Please design the first pinion of a micro gear train. It sits on a motor shaft 0.6 mm across that stands 1.1 mm out of the motor's front face, our datum. From 0.15 to 0.8 mm up, the shaft is knurled to 0.66 mm; above that its tip is plain.

The pinion drives a nylon wheel of 43 teeth, module 0.15, 20 degree pressure angle, profile shift -0.45, 6.675 mm across its tips, at 3.9 mm centres. That wheel's teeth lie from 0.15 to 0.65 mm above the datum and may float up by 0.15. Another wheel sweeps across at 2.0 mm. On assembly the pinion passes a 2.4 mm hole.

It turns both ways at up to 35,500 rpm and carries 0.1 mN m, lightly greased, from -10 to 50 °C. It must not touch the motor. 500,000 a year.

Centres and module leave 2 x 3.9 / 0.15 - 43 = 9 teeth. The tooth force is only 0.1 / 0.675 = 0.15 N, so grip on the shaft matters more than tooth strength.

I mould it in acetal, which runs well on nylon. The bore is 0.59 mm, a light press that strains the plastic by 1.7 %, and the knurl cuts its own keyways. The plain tip pilots the pinion on straight. A profile shift of +0.2 raises the root to 1.02 mm across, which leaves 0.21 mm of wall round the bore. The wheel's shift of -0.45 more than makes room for it: the pair would mesh tight at 3.86 mm, so at 3.9 it has about 0.03 mm of backlash.

The bore is blind and 0.95 mm deep. The shaft bottoms in it, which sets the pinion 0.15 mm above the motor without a gauge. At 1.65 mm long it ends at 1.8, 0.2 below the wheel above, and covers its mate at any float. The closed end also takes a central gate, so no weld line runs down the bore.

The model, in CadQuery:

```python
"""Motor pinion, drawn upside down. Z = 0 is its closed end, 1.8 mm above the motor's front face, and Z runs toward the motor. The knurl of the motor shaft cuts its own keyways in the bore."""

import math
import cadquery as cq

PIN_PRESS = 0.01
BORE_LEAD_IN = 0.03
PRESSURE_ANGLE, ROOT_R = 20, 0.3  # the root's height is in modules
MOTOR_PINION = (0.15, 9, 0.2, 1.05, 1.3)
PINION_L, PINION_BORE_L = 1.65, 0.95  # the shaft bottoms in the bore, which sets the pinion's height
MOTOR_SHAFT_D = 0.6


def polar(radius, degrees):
    return radius * math.cos(math.radians(degrees)), radius * math.sin(math.radians(degrees))


def teeth(module, count, shift, addendum, dedendum, turn=0.0):
    """An involute spur outline with rounded roots, and a tooth at the angle turn."""
    pressure = math.radians(PRESSURE_ANGLE)
    pitch_r = module * count / 2
    base_r = pitch_r * math.cos(pressure)
    root_r = pitch_r + module * (shift - dedendum)
    tip_r = pitch_r + module * (shift + addendum)
    form_r = max(base_r, root_r + module * ROOT_R)
    thickness = math.pi / 2 + 2 * shift * math.tan(pressure)

    def half(radius):
        roll = math.acos(min(base_r / radius, 1))
        return math.degrees(thickness / count + math.tan(pressure) - pressure - math.tan(roll) + roll)

    flank = [form_r + (tip_r - form_r) * share for share in (0, 0.15, 0.5, 1)]
    step = 360 / count
    outline = cq.Workplane("XY").moveTo(*polar(form_r, turn - half(form_r)))
    for mid in (turn + k * step for k in range(count)):
        outline = (
            outline
            .spline([polar(r, mid - half(r)) for r in flank[1:]], includeCurrent=True)
            .threePointArc(polar(tip_r, mid), polar(tip_r, mid + half(tip_r)))
            .spline([polar(r, mid + half(r)) for r in flank[-2::-1]], includeCurrent=True)
            .threePointArc(polar(root_r, mid + step / 2), polar(form_r, mid + step - half(form_r)))
        )
    return outline.close()


def bore_down(body, diameter, depth, lead_in):
    """A hole that runs down from the top face, with a chamfered mouth."""
    return body.faces(">Z").workplane().cskHole(diameter, diameter + 2 * lead_in, 90, depth)


pinion = teeth(*MOTOR_PINION, 180).extrude(PINION_L)
pinion = bore_down(pinion, MOTOR_SHAFT_D - PIN_PRESS, PINION_BORE_L, BORE_LEAD_IN)

result = pinion
```
